- Carries a lift rotor at each end under a drone's wing, with the motor leads inside.
- Datum: midway between the rotor axes, which are 900 mm apart.
- Two clamps under the wing, 20 mm bore and 10 mm long, are centred 110 mm ahead and 20 mm behind.
- Motor mounts clamp the ends, also with 20 mm bores. Their seats begin 14 mm inboard of each rotor axis, and a pin, 3.2 mm over its ridges, enters from above 27 mm inboard.
- Two hollow 10 mm spigots enter from above, 57.5 and 28.5 mm ahead. Three 2.6 mm leads pass through each.
- Each rotor lifts up to 38 N; an end may rise 10 mm at most.
- Outdoor use. 600 a year.

Stiffness decides the wall, since the clamps set the diameter. A drawn 6061-T6 tube of 20 × 1 mm has a second moment of 2,701 mm⁴. The rear rotor stands 430 mm beyond a clamp, and the clamps are 130 mm apart, so 38 N lifts it by 38 × 430² × 560 / (3 × 69,000 × 2,701) = 7 mm. With the front rotor at full thrust too it is nearly 8 mm, within the 10 mm allowed.

The weakest section is at the spigot holes, where the moment is about 15 N m. With a 10.4 mm hole in the upper wall the nominal stress is about 100 MPa, well under the alloy's yield of some 240 MPa. The lower wall stays whole.

The tube is sawn to 872 mm, so it ends at the mounts' seats. A 3.3 mm hole near each end takes the pin, which sets the motor upright. All four holes are drilled from one side in one jig, so they line up. Paint protects the outside. Plain sawn ends would be sharp where the motor leads leave the tube, and vibration could chafe them through to the metal. So the inner edge of each end is broken by 0.3 mm, and the holes are deburred inside, before the leads go in.

CAD program (CadQuery, mm):

```python
"""Boom."""

import cadquery as cq

CHANNEL_Y = -43
ESC_PITCH = 29
LEAD_Y = (CHANNEL_Y - ESC_PITCH / 2, CHANNEL_Y + ESC_PITCH / 2)  # the front and the rear motor's controller and lead hole
BOOM_D = 20
BOOM_WALL = 1
END_BREAK = 0.3  # inside each end, to spare the motor leads; the holes are deburred inside too
ROTOR_Y = 450
SPIGOT_D = 10
MOUNT_SEAT = (14, 36)
MOUNT_CLAMP_Y = 27
GROOVED_PIN_OVER = 3.2
BOOM_END = ROTOR_Y - MOUNT_SEAT[0]
BOOM_HOLES = [*((k * (ROTOR_Y - MOUNT_CLAMP_Y), GROOVED_PIN_OVER + 0.1) for k in (-1, 1)), *((y, SPIGOT_D + 0.4) for y in LEAD_Y)]

boom = (
    cq.Workplane("XZ")
    .workplane(offset=-BOOM_END)
    .circle(BOOM_D / 2)
    .circle(BOOM_D / 2 - BOOM_WALL)
    .extrude(2 * BOOM_END)
    .faces("<Y or >Y")
    .edges(cq.selectors.RadiusNthSelector(0))
    .chamfer(END_BREAK)
)
for y, d in BOOM_HOLES:
    boom = boom.cut(cq.Workplane("XY").center(0, y).circle(d / 2).extrude(BOOM_D))

result = boom
```
